A resolver's stator, 37 mm in diameter with a 34 mm neck, sits in a housing boss so that its step stands 0.4 mm above the boss's end face, and this part must press on that step firmly enough to keep the stator from turning once its angle is set. Three M3 screws on a 48 mm circle, at 30, 150 and 270°, hold it flat on the boss; housing temperature is about 100 °C, the stator carries almost no torque, and 5,000 are made each year.

If a rigid ring sat on the step, the screws would bend it and the clamping force would depend on small errors in height. A sprung ring turns the 0.4 mm step into a known force, so I blank it from hardened spring strip, 0.8 mm thick, in one stroke.

The ring runs from 41 to 56 mm diameter and is screwed solid to the boss. Three tongues, 6 mm wide, point inward midway between the screws, where the ring is freest to flex. Their tips lie on a 34.6 mm circle: 0.3 mm clear of the neck, with 1.2 mm of overlap on the step.

I estimate 170 N in all at 400 MPa, to be tested. With friction 0.15 at an 18 mm radius, that resists about 0.46 N m. Tongue roots have a 1 mm radius to ease the stress. The 3.4 mm screw holes leave at least 1.8 mm to the ring's edge.

CAD program (FreeCAD, mm):

```python
"""Clamp ring."""

import math

import FreeCAD as App
import Part
from FreeCAD import Vector

M3_HOLE = 3.4
CLAMP_D, CLAMP_T, CLAMP_CIRCLE, CLAMP_TURN, TONGUE_W, TONGUE_TIP_D, TONGUE_R = (41, 56), 0.8, 48, 30, 6, 34.6, 1

O, Z = Vector(0, 0, 0), Vector(0, 0, 1)

ring = Part.makeCylinder(CLAMP_D[1] / 2, CLAMP_T).cut(Part.makeCylinder(CLAMP_D[0] / 2, CLAMP_T))
# the seam of the bore lies under the first tongue
ring.rotate(O, Z, CLAMP_TURN + 60)

tongue = Part.makeBox((CLAMP_CIRCLE - TONGUE_TIP_D) / 2, TONGUE_W, CLAMP_T, Vector(TONGUE_TIP_D / 2, -TONGUE_W / 2, 0))
tongues = [tongue.rotated(O, Z, CLAMP_TURN + 60 + i * 120) for i in range(3)]
ring = ring.multiFuse(tongues).removeSplitter()

# upright edges at the tips and roots of the tongues
corners = [
    e
    for e in ring.Edges
    if e.BoundBox.ZLength > CLAMP_T / 2 and math.hypot(e.CenterOfMass.x, e.CenterOfMass.y) < CLAMP_D[0] / 2 + 0.1
]
ring = ring.makeFillet(TONGUE_R, corners)

hole = Part.makeCylinder(M3_HOLE / 2, CLAMP_T + 2, Vector(CLAMP_CIRCLE / 2, 0, -1))
ring = ring.cut([hole.rotated(O, Z, CLAMP_TURN + i * 120) for i in range(3)])

result = ring
Part.show(result)
```
